This piece is the bottom of a workbench cabinet, and it also sets how far apart the drawer slides stand. Datum: the middle of the cabinet's lower rear edge, y forward, z up.

- Stands on two rails at z = 0, between side walls at x = ±249, from the back panel at y = 1 to the cabinet's face at y = 585.
- Four uprights stand on it. Each has a tab 1.5 mm thick and 16 mm wide, centred at x = ±229.75 and y = 79 or 563.
- The uprights' faces must be 458 mm apart. A 431.5 mm drawer runs between them on slides that accept 12.7 to 13.5 mm a side.
- The uprights bring down up to 1,240 N in all.
- The lowest drawer front starts at z = 21.
- Dry rooms.
- 2,000 a year.

The slides allow only 0.8 mm of scatter, so the uprights are placed by cut slots and not by a welder's tape. Each slot is 1.7 x 16.2 mm, 0.2 mm more than the tab. The nominal room is (458 - 431.5)/2 = 13.25 mm, well inside the range.

The floor is a pan of 1.5 mm DC01, 498 x 584 mm, laser-cut so that all four slots come from one setting, then folded on a press brake. Its flanges turn down 18 mm. They stand on the rails, lap the walls and the back for spot welding, and in front form the sill, 3 mm below the lowest drawer front. They stop 3 mm short of the corners, which leaves the bends free of each other. The slots lie over 18 mm from the side walls, clear of the bends. Powder coat follows after welding.

The model, in FreeCAD:

```python
"""Floor, drawn upside down: the flanges point up, and the origin is the middle of the top face, which lies at y = 293, z = 18 in the cabinet."""

import math

import FreeCAD as App
import Part
from FreeCAD import Vector

BOX_W = 500
BOX_D = 585
THIN = 1
THICK = 1.5
FLOOR_H = 18
UPRIGHT_DEEP = 20
TAB_W, TAB_AT, TAB_PLAY = 16, 22, 0.2  # an upright's tab, from its face; a slot in the floor places it
INNER_W = BOX_W - 2 * THIN
OPEN_W = INNER_W - 2 * UPRIGHT_DEEP
CABINET_HOLES = (37, 453)
FRONT_DEEP = 18
SLIDE_Y = BOX_D - FRONT_DEEP - 1
RIVET_AT = BOX_D - SLIDE_Y + CABINET_HOLES[0]
TAB_YS = BOX_D - TAB_AT, SLIDE_Y - CABINET_HOLES[1] - RIVET_AT + TAB_AT  # of the front and the rear uprights


def channel(width, length, depth, t):
    """U along the y axis, centred on the origin, by its outside sizes."""
    x = width / 2
    y = -length / 2
    bend = Vector(x - 2 * t, y, 2 * t)
    middle = Vector(math.sqrt(0.5), 0, -math.sqrt(0.5))
    outside = Part.Arc(Vector(x - 2 * t, y, 0), bend + middle * (2 * t), Vector(x, y, 2 * t))
    inside = Part.Arc(Vector(x - t, y, 2 * t), bend + middle * t, Vector(x - 2 * t, y, t))
    section = Part.Wire([
        Part.makeLine(Vector(0, y, 0), Vector(x - 2 * t, y, 0)),
        outside.toShape(),
        Part.makeLine(Vector(x, y, 2 * t), Vector(x, y, depth)),
        Part.makeLine(Vector(x, y, depth), Vector(x - t, y, depth)),
        Part.makeLine(Vector(x - t, y, depth), Vector(x - t, y, 2 * t)),
        inside.toShape(),
        Part.makeLine(Vector(x - 2 * t, y, t), Vector(0, y, t)),
        Part.makeLine(Vector(0, y, t), Vector(0, y, 0)),
    ])
    half = Part.Face(section).extrude(Vector(0, length, 0))
    return half.fuse(half.mirror(Vector(0, 0, 0), Vector(1, 0, 0))).removeSplitter()


def tray(width, length, depth, t=THIN):
    """Pan of folded sheet on z = 0."""
    along_y = channel(width, length - 4 * t, depth, t)
    along_x = channel(length, width - 4 * t, depth, t).rotated(Vector(0, 0, 0), Vector(0, 0, 1), 90)
    return along_y.fuse(along_x).removeSplitter()


# these slots space the uprights, and so set the slides' room
slot_w = THICK + TAB_PLAY
slot_l = TAB_W + TAB_PLAY
slots = [
    Part.makeBox(
        slot_w,
        slot_l,
        THICK,
        Vector(side * (OPEN_W + THICK) / 2 - slot_w / 2, y - (BOX_D + THIN) / 2 - slot_l / 2, 0),
    )
    for y in TAB_YS
    for side in (-1, 1)
]

floor = tray(INNER_W, BOX_D - THIN, FLOOR_H, t=THICK).cut(slots)

result = floor
Part.show(result)
```
